This part carries the drive end of a servo motor's shaft and joins the motor to its machine. All depths run back from the mounting face, and positions from the shaft axis. The machine has an 80 mm bore and four M6 screws on a 100 mm circle, at the corners of a 70.7 mm square; the flange itself is 85 mm square. A 20 x 42 x 12 bearing starts at 7 and must be held both ways. Just ahead of it turns the shaft's retaining ring, 27.2 across, and ahead of that a cover washer, 30 across, is pressed in from 4.8 to 5.3; a 20 x 30 x 5 seal may go ahead of the cover. The stator's face lies at 23, with a 79 H7 register, a 5 mm dowel at (-22.8, -37.9) and four M4 screws at (±37.7, ±22.5), whose 8 mm heads must stay below the mounting face. Its winding, 76.3 across and narrowing to 75.7 at its front end, has a 50.2 mm bore and reaches forward to 11. The bearing takes 470 N across and 200 N along; the stator reacts 9.3 Nm. Splashes must stay out of the joint. We need 10,000 a year.

Ten thousand a year justifies a die, so this is an A380 casting, turned only where it locates or seals something. The pilot is turned from the finished bearing seat, which keeps the shaft true to the machine.

The bearing sits against a shoulder at 7, and a groove behind it takes a 42 mm retaining ring, so thrust is held both ways. The hub is 48.6 mm outside and leaves 2 mm behind that groove. Ahead of the bearing is a 30 mm bore for the cover and the seal. A groove cored into the front face thins what would be a solid lump ahead of the bearing and prone to pores.

A 2.4 mm spigot enters the stator's register, with a groove for a 1 mm O-ring beside it. The cast room inside clears the winding by 0.37 mm a side. Ribs join hub and wall. Four notches, 9.3 wide and 12.5 deep, sink the screw heads. They open to the front as well as to the sides, so the die needs no slides for them.

The part in CadQuery (millimetres):

```python
"""Front shield."""

import math
import cadquery as cq

STACK_AT = 23
BODY, LOBE, RECESS = 84.4, 52.8, 29.1
LOBE_R, RECESS_R = 3.5, 6
TIE_X, TIE_Y = 37.7, 22.5
CORNERS = ((1, 1), (-1, 1), (-1, -1), (1, -1))
TIES = [(sx * TIE_X, sy * TIE_Y) for sx, sy in CORNERS]
STACK_PINS = [(sx * 22.8, sy * 37.9) for sx, sy in CORNERS]
DOWEL_AT = STACK_PINS[2]
DOWEL = 5
DOWEL_LENGTH = 12
M4_CLEAR = 4.5
DRAFT = 1
CORE_DRAFT = 1.5
STOCK, LEAD_IN = 0.5, 0.3  # on machined faces; chamfer of seats
REGISTER, SPIGOT, COIL_ROOM = 79, 2.4, 77.2  # the spigot centres in the stator's register, H7/g6; the cast room inside it clears the winding
SPIGOT_D = REGISTER - 0.03
SEAL_SEAT = 79.2
SEAL_GROOVE = 1.5
SEAL_DEPTH = 0.8
RIB = 2.4
FLANGE, FLANGE_R, FLANGE_THICK, FLANGE_WAIST = 85, 7, 12.3, 39
PILOT, PILOT_HIGH, PILOT_FLAT = 80, 2, 38.4
BOLT_CIRCLE, BOLT_HOLE, BOLT_CHAMFER = 100, 7, 0.5
NOTCH, NOTCH_DEEP, PARTING = 9.3, 12.5, 10
DISH_OUT, DISH_IN, DISH_DEEP = 66.6, 51, 1.2
GROOVE_OUT, GROOVE_IN, GROOVE_DEEP, GROOVE_LEAN = 46.4, 36.8, 6.6, 0.9
NOSE_BACK, NOSE_R = 0.5, 0.3  # the two rings inside the dish stand back from the pilot's face
LIP_SEAT, LIP_STEP = 30, 28.8  # takes the bearing's cover, and before it an optional shaft seal 20 x 30 x 5
BEARING_COVER = 0.5
BEARING_COVER_AT = 4.8
BOLT_CORE_R, BOLT_CORE_WIDE, BOLT_CORE_FLOOR = 6.2, 2, 7  # cores behind the flange's thick corners
FRONT_FLOOR, FRONT_HUB, FRONT_RIB_TOP, NOTCH_BOSS, NOTCH_BOSS_TOP = 2.6, 48.6, 8, 13, 10.5
FRONT_BEARING, FRONT_BEARING_AT = (20, 42, 12, 27), 7
BORE_GROOVE = 44.5
BORE_GROOVE_WIDE = 1.85


def polar(r, angle):
    return r * math.cos(math.radians(angle)), r * math.sin(math.radians(angle))


def turned(point, angle):
    """A point (x, y, ...) turned about the z axis."""
    c, s = polar(1, angle)
    return (point[0] * c - point[1] * s, point[0] * s + point[1] * c, *point[2:])


def lean(depth, angle):
    return depth * math.tan(math.radians(angle))


def rounded(corners, plane="XY", z=0):
    """A closed wire through corners (x, y) or (x, y, radius), ready to extrude or revolve."""
    face = cq.Face.makeFromWires(cq.Wire.makePolygon([cq.Vector(*c[:2]) for c in corners], close=True))
    for radius in sorted({c[2] for c in corners if len(c) > 2}):
        spots = [c[:2] for c in corners if c[2:] == (radius,)]
        face = face.fillet2D(radius, [v for v in face.Vertices() if any(math.dist(v.toTuple()[:2], p) < 1e-5 for p in spots)])
    workplane = cq.Workplane(plane, origin=(0, 0, z))
    return workplane.newObject([face.outerWire().moved(workplane.plane.location)]).toPending()


def section(corners):
    """Half a section (r, z) or (r, z, radius), revolved about z."""
    return rounded(corners, "XZ").revolve(360, (0, 0, 0), (0, 1, 0))


def body_corners(inset=0):
    """The lobed outline of the body, or a line that runs `inset` inside it."""
    slope = math.atan2(RECESS - LOBE / 2, BODY / 2 - RECESS)
    lobe = LOBE / 2 - inset * (1 - math.sin(slope)) / math.cos(slope)
    recess = RECESS - inset / (math.cos(slope) + math.sin(slope))
    tip = max(LOBE_R - inset, 2)
    quarter = [(BODY / 2 - inset, lobe, tip), (recess, recess, RECESS_R + inset), (lobe, BODY / 2 - inset, tip)]
    return [turned(corner, 90 * k) for k in range(4) for corner in quarter]


def core_pins(points, z, d, depth, way):
    """Drafted pins of the die, d across at their roots at z, pointing up (way 1) or down (way -1)."""
    pin = cq.Solid.makeCone(d / 2, d / 2 - lean(depth, CORE_DRAFT), depth, cq.Vector(0, 0, 0), cq.Vector(0, 0, way))
    return cq.Workplane("XY", origin=(0, 0, z)).pushPoints(points).eachpoint(lambda loc: pin.moved(loc), True)


TIE_ANGLES = [math.degrees(math.atan2(y, x)) for x, y in TIES]
BOLTS = [polar(BOLT_CIRCLE / 2, 45 + 90 * k) for k in range(4)]
DOWEL_DEEP, DOWEL_DRILL = DOWEL_LENGTH / 2 + 0.3, DOWEL - 0.2


def dowel_hole():
    """A reamed hole that runs down from z = 0, with its drill's point."""
    r, full = DOWEL_DRILL / 2, DOWEL_DEEP + 0.6
    return section([(0, 0), (DOWEL / 2, 0), (DOWEL / 2, -DOWEL_DEEP), (r, -DOWEL_DEEP), (r, -full), (0, -full - lean(r, 31))])


def notches():
    """The four notches for the tie screws' heads, open to the sides."""
    return (
        cq.Workplane("XY", origin=(0, 0, -PILOT_HIGH))
        .pushPoints([(x + math.copysign(NOTCH / 2, x), y) for x, y in TIES])
        .slot2D(2 * NOTCH + 0.1, NOTCH + 0.1)
        .extrude(PILOT_HIGH + NOTCH_DEEP, taper=CORE_DRAFT)
    )


def bolt_core(bolt):
    """The curved core beside a bolt hole, on the side of the axis."""
    inner, outer = BOLT_CORE_R - BOLT_CORE_WIDE / 2, BOLT_CORE_R + BOLT_CORE_WIDE / 2
    return (
        cq.Workplane(cq.Plane((*bolt, FLANGE_THICK), (*bolt, 0), (0, 0, 1)))
        .moveTo(*polar(outer, 147))
        .threePointArc(polar(outer, 180), polar(outer, 213))
        .tangentArcPoint(polar(inner, 213), relative=False)
        .threePointArc(polar(inner, 180), polar(inner, 147))
        .tangentArcPoint(polar(outer, 147), relative=False)
        .close()
        .extrude(BOLT_CORE_FLOOR - FLANGE_THICK, taper=CORE_DRAFT)
    )


def coil_room():
    """The cored room round the hub, with its ribs and the walls of the notches left standing."""
    top, end, hub = STACK_AT + STOCK, STACK_AT + SPIGOT, FRONT_HUB / 2
    fall = lean(end - FRONT_FLOOR, CORE_DRAFT)
    room = section([(0, end), (0, STACK_AT), (hub, STACK_AT), (hub + lean(STACK_AT - FRONT_FLOOR, CORE_DRAFT), FRONT_FLOOR), (COIL_ROOM / 2 - fall, FRONT_FLOOR), (COIL_ROOM / 2, end)])
    # ribs from the hub to the wall
    rib = (
        cq.Workplane("XY", origin=(0, 0, FRONT_FLOOR - 1))
        .center((FRONT_HUB + COIL_ROOM) / 4, 0)
        .rect((COIL_ROOM - FRONT_HUB) / 2 + 4, RIB + 0.4)
        .extrude(FRONT_RIB_TOP - FRONT_FLOOR + 1, taper=CORE_DRAFT)
    )
    for angle in [*TIE_ANGLES, *(a + 90 for a in TIE_ANGLES)]:
        room = room.cut(rib.rotate((0, 0, 0), (0, 0, 1), angle))
    # wall round the notches
    boss = section([(0, FRONT_FLOOR - 1), (NOTCH_BOSS / 2 + 0.3, FRONT_FLOOR - 1), (NOTCH_BOSS / 2, NOTCH_BOSS_TOP), (0, NOTCH_BOSS_TOP)])
    for tie in TIES:
        room = room.cut(boss.translate((*tie, 0)))
    # The edges that lie on the floor or rise from it, but not to the top
    return (
        room.edges()
        .filter(lambda e: abs(e.BoundingBox().zmin - FRONT_FLOOR) < 0.01 and e.BoundingBox().zmax < top - 1)
        .fillet(1)
    )


def front_shield_casting():
    """The front shield as it leaves the die; it parts near the back of the flange."""
    top, end = STACK_AT + STOCK, STACK_AT + SPIGOT
    seat, dish = FRONT_BEARING[1] / 2 - STOCK, DISH_DEEP - PILOT_HIGH
    floor, nose = GROOVE_DEEP - PILOT_HIGH, NOSE_BACK - PILOT_HIGH
    flange = [(sx * FLANGE / 2, sy * FLANGE / 2, FLANGE_R) for sx, sy in CORNERS]
    casting = rounded(flange, z=PARTING).extrude(-(PARTING + STOCK), taper=DRAFT)
    casting = casting.union(rounded(flange, z=PARTING).extrude(FLANGE_THICK - PARTING, taper=DRAFT))
    waist, rise = FLANGE_WAIST / 2, FLANGE_THICK - PARTING + 1
    casting = casting.cut(
        cq.Workplane("XZ")
        .polyline([(-waist, PARTING), (waist, PARTING), (waist + rise * 0.7, PARTING + rise), (-waist - rise * 0.7, PARTING + rise)])
        .close()
        .extrude(FLANGE, both=True)
    )
    casting = casting.union(rounded(body_corners(-0.1), z=PARTING).extrude(top - PARTING, taper=DRAFT))
    # Pilot and spigot as cast
    pilot, spigot = PILOT / 2 + STOCK, REGISTER / 2 + STOCK
    casting = casting.union(section([(0, -PILOT_HIGH), (pilot - 0.1, -PILOT_HIGH), (pilot, -STOCK), (0, -STOCK)]))
    casting = casting.union(section([(0, top), (spigot + 0.1, top), (spigot, end), (0, end)]))
    casting = casting.cut(coil_room())
    # Dish, two rings and the groove between them in the pilot's face
    casting = casting.cut(section([
        (0, -PILOT_HIGH), (0, nose), (GROOVE_IN / 2, nose, NOSE_R), (GROOVE_IN / 2 + GROOVE_LEAN, floor, 0.8), (GROOVE_OUT / 2 - GROOVE_LEAN, floor, 0.8), (GROOVE_OUT / 2, nose, NOSE_R),
        (DISH_IN / 2, nose, NOSE_R), (DISH_IN / 2 + 0.5, dish, 0.8), (DISH_OUT / 2 - 0.3, dish, 0.8), (DISH_OUT / 2, -PILOT_HIGH),
    ]))
    # Cored seats of bearing and shaft seal
    lip, shoulder = LIP_STEP / 2 - STOCK, FRONT_BEARING_AT + STOCK
    casting = casting.cut(section([(0, nose), (lip + 0.25, nose), (lip, shoulder), (seat - 0.3, shoulder, 0.8), (seat + 0.15, STACK_AT), (0, STACK_AT)]))
    # Flats on the pilot and notches for the tie screws
    relief = (
        cq.Workplane("XZ")
        .polyline([(PILOT_FLAT - 0.2, -PILOT_HIGH - 0.1), (PILOT_FLAT + 0.1, 0.2), (PILOT, 0.2), (PILOT, -PILOT_HIGH - 0.1)])
        .close()
        .extrude(PILOT / 4, both=True)
    )
    rim = section([(0, -PILOT_HIGH - 0.1), (PILOT / 2 + 1, -PILOT_HIGH - 0.1), (PILOT / 2 + 0.05, 0.2), (0, 0.2)])
    for angle in TIE_ANGLES:
        casting = casting.cut(relief.rotate((0, 0, 0), (0, 0, 1), angle).intersect(rim))
    casting = casting.cut(notches())
    # Cored leads of the holes; the lobes are cored against porosity
    casting = casting.cut(core_pins(BOLTS, -STOCK, BOLT_HOLE - 0.6, FLANGE_THICK + STOCK, 1))
    casting = casting.cut(core_pins(TIES, top, M4_CLEAR - 0.6, top - NOTCH_DEEP, -1))
    casting = casting.cut(core_pins(STACK_PINS, top, DOWEL - 0.3, top - FRONT_FLOOR - 1, -1))
    for bolt in BOLTS:
        casting = casting.cut(bolt_core(bolt))
    return casting


def seal_groove(z):
    """The groove of a stack O-ring, from z upward."""
    inner, outer = SEAL_SEAT / 2, SEAL_SEAT / 2 + SEAL_GROOVE
    return section([(inner, z), (outer, z), (outer, z + SEAL_DEPTH), (inner, z + SEAL_DEPTH)])


def joint_cut(face, way):
    """What is turned off a shield to leave its joint face and its spigot."""
    spigot, end = SPIGOT_D / 2, face + way * SPIGOT
    return section([(FLANGE, face), (spigot, face), (spigot, end - way * LEAD_IN), (spigot - LEAD_IN - 0.1, end + way * 0.1), (FLANGE, end + way * 0.1)])


seat, lip, step, nose = FRONT_BEARING[1] / 2, LIP_SEAT / 2, LIP_STEP / 2, NOSE_BACK - PILOT_HIGH
groove, ledge = FRONT_BEARING_AT + FRONT_BEARING[2], BEARING_COVER_AT + BEARING_COVER
shield = front_shield_casting()
# Flange face and pilot
shield = shield.cut(section([(PILOT / 2 - LEAD_IN - 0.1, -PILOT_HIGH - 0.1), (PILOT / 2, LEAD_IN - PILOT_HIGH), (PILOT / 2, 0), (FLANGE, 0), (FLANGE, -PILOT_HIGH - 0.1)]))
shield = shield.cut(joint_cut(STACK_AT, 1))
# Seal seat, bearing seat H7 and its ring groove
shield = shield.cut(section([
    (0, nose), (lip + LEAD_IN, nose), (lip, nose + LEAD_IN), (lip, ledge), (step, ledge), (step, FRONT_BEARING_AT), (seat, FRONT_BEARING_AT), (seat, groove), (BORE_GROOVE / 2, groove),
    (BORE_GROOVE / 2, groove + BORE_GROOVE_WIDE), (seat, groove + BORE_GROOVE_WIDE), (seat, STACK_AT - STOCK), (seat + STOCK, STACK_AT), (0, STACK_AT),
]))
shield = shield.cut(seal_groove(STACK_AT - SEAL_DEPTH))
shield = (
    shield.copyWorkplane(cq.Workplane(cq.Plane((0, 0, 0), (1, 0, 0), (0, 0, -1))))
    .pushPoints(BOLTS)
    .cskHole(BOLT_HOLE, BOLT_HOLE + 2 * BOLT_CHAMFER, 90, FLANGE_THICK + 1)
)
shield = (
    shield.copyWorkplane(cq.Workplane("XY", origin=(0, 0, STACK_AT)))
    .pushPoints(TIES)
    .hole(M4_CLEAR, STACK_AT - NOTCH_DEEP)
)
shield = shield.cut(dowel_hole().translate((*DOWEL_AT, STACK_AT)))

result = shield
```
